A half-round table top of 22 mm solid walnut needs help to stay flat and to carry its overhang. Its grain runs parallel to its straight edge. Design the stiffener that goes underneath, square to that edge: two per half, four per table, 1,200 a year.

Datum: the middle of the straight edge, on the underside. The two stiffeners lie on lines 150 mm either side of the middle. Fittings take up the first 50 mm from the edge, and the rim on this line is about 670 mm out. Frame and stored parts pass underneath as the top slides, leaving 23 mm of depth and 90 mm of width.

Leaning on the rim bends each stiffener with up to 50 Nm. Over a year the top swells and shrinks 1.1 percent along the stiffener's length, and must not split.

The stiffener has to be strong exactly where the top is weak, so its own grain runs along its length, across the top's. Walnut, 540 × 70 × 20 mm, routed and varnished, fills most of the depth and leaves 3 mm for the parts that pass below.

The weakest place is the middle screw recess, where at least 54 mm of the width remains at full depth. There 50 Nm gives 50,000/(54 × 20²/6) = 14 MPa, well within walnut's strength along the grain.

Glue would hold the top still and split it, so three screws do the work. The middle hole is round. The end holes, 240 mm away, are slots with 6 mm of play, because the top moves 2.6 mm there. Recesses 12 mm deep take the screw heads on 15 mm washers and leave an 8 mm web, so no head hangs below. The corners are rounded to 10 mm for hands.

CAD program (FreeCAD, mm):

```python
"""Top batten: the stiffener under a half-round top.

The origin is the middle of its upper face, which lies against the top's underside
325 mm from the straight edge, on the line 150 mm to either side of the middle.
x runs along the stiffener, away from the straight edge; z points up.
"""

import FreeCAD as App
import Part
from FreeCAD import Vector

CLEAR_5 = 5.5
LARGE_WASHER_D = 15
SLOT_PLAY, HEAD_ROOM = 6, 1  # slots let the wood move across its grain; room round a washer
TOP_BATTEN_L = 540
TOP_BATTEN_W = 70
TOP_BATTEN_T = 20
BATTEN_R = 10
BATTEN_WEB = 8
BATTEN_END = 30


def batten_screws(length):
    return [Vector(k * (length / 2 - BATTEN_END), 0, 0) for k in (-1, 0, 1)]


def slot(centre, width, depth):
    x, r = SLOT_PLAY / 2, width / 2
    a, b = Vector(-x, -r, 0), Vector(x, -r, 0)
    c, d = Vector(x, r, 0), Vector(-x, r, 0)
    outline = Part.Wire([
        Part.LineSegment(a, b).toShape(),
        Part.Arc(b, Vector(x + r, 0, 0), c).toShape(),
        Part.LineSegment(c, d).toShape(),
        Part.Arc(d, Vector(-x - r, 0, 0), a).toShape(),
    ])
    outline.translate(centre)
    return Part.Face(outline).extrude(Vector(0, 0, -depth))


length = TOP_BATTEN_L
wide = TOP_BATTEN_W
thick = TOP_BATTEN_T

first, middle, last = batten_screws(length)
strip = Part.makeBox(length, wide, thick, Vector(-length / 2, -wide / 2, -thick))
strip = strip.makeFillet(BATTEN_R, [e for e in strip.Edges if e.BoundBox.ZLength > thick / 2])
for width, level in ((CLEAR_5, 0), (LARGE_WASHER_D + HEAD_ROOM, -BATTEN_WEB)):
    top = Vector(0, 0, level)
    strip = strip.cut([
        Part.makeCylinder(width / 2, thick, middle + top, Vector(0, 0, -1)),
        slot(first + top, width, thick),
        slot(last + top, width, thick),
    ])

result = strip
Part.show(result)
```
